This ring presses on the stem packing of a stainless ball valve. Take the top of the new packing as zero, with heights upward.

The stem is 16 mm across and turns a quarter turn at a time. The packing lies in a 20 mm bore, whose mouth is at 5 mm; above that the bore widens to 25 mm. Two disc springs, 24 mm outside and 16.3 mm inside, push the ring down with about 1 kN, and the lower one touches it with its inner edge. The springs, nut and lock plate above the ring take 8 mm in all and must stay below the mounting face at 14.5 mm.

The packing will settle with time, and the springs must be able to follow it. Fluid that weeps past the packing, possibly salty, will wet the ring. One per valve, 4,000 a year.

The height is the real choice. The stack above needs 8 mm below a face at 14.5 mm, so the ring may end no higher than 6.5 mm. It must also stand proud of the bore's mouth at 5 mm, or the disc spring lands on the body and stops pressing. At 6.3 mm it leaves 0.2 mm under the face, and the packing can settle 1.3 mm before the ring is level with the mouth. The two springs are fully relaxed after 0.7 mm, so the nut must be tightened before then.

The outside is 19.9 mm in the 20 mm bore, and the inside 16.2 mm on the 16 mm stem. The bore therefore guides the ring before it can rub the stem. The load spreads over 105 mm², about 9.5 MPa on the packing.

I turn it from 316, which stands the salty weep, face both ends and tumble off the burrs.

CAD program (build123d, mm):

```python
"""Gland ring."""

from math import radians, tan
from build123d import *

CUT = Mode.SUBTRACT
STEM_D = 16
PACK_D, PACK_Z, PACK_T, PACK_RINGS = 20, 29.5, 2, 3
DISC_Z = 41.8
GLAND_RING_Z = PACK_Z + PACK_RINGS * PACK_T


def slope(angle):
    return tan(radians(angle))


def rod(d, z0, z1, *places, mode=Mode.ADD, draft=0):
    """A cylinder along z at each place; with draft, d holds at z1 and grows toward z0."""
    ends = [d / 2 + abs(z1 - z0) * slope(draft), d / 2][::1 if z1 > z0 else -1]
    with Locations(*[(*p, (z0 + z1) / 2) for p in places or [(0, 0)]]):
        Cone(*ends, abs(z1 - z0), mode=mode) if draft else Cylinder(d / 2, abs(z1 - z0), mode=mode)


bore = STEM_D + 0.2
outside = PACK_D - 0.1
height = DISC_Z - GLAND_RING_Z

with BuildPart() as ring:
    rod(outside, 0, height)
    rod(bore, 0, height, mode=CUT)

result = ring.part
```
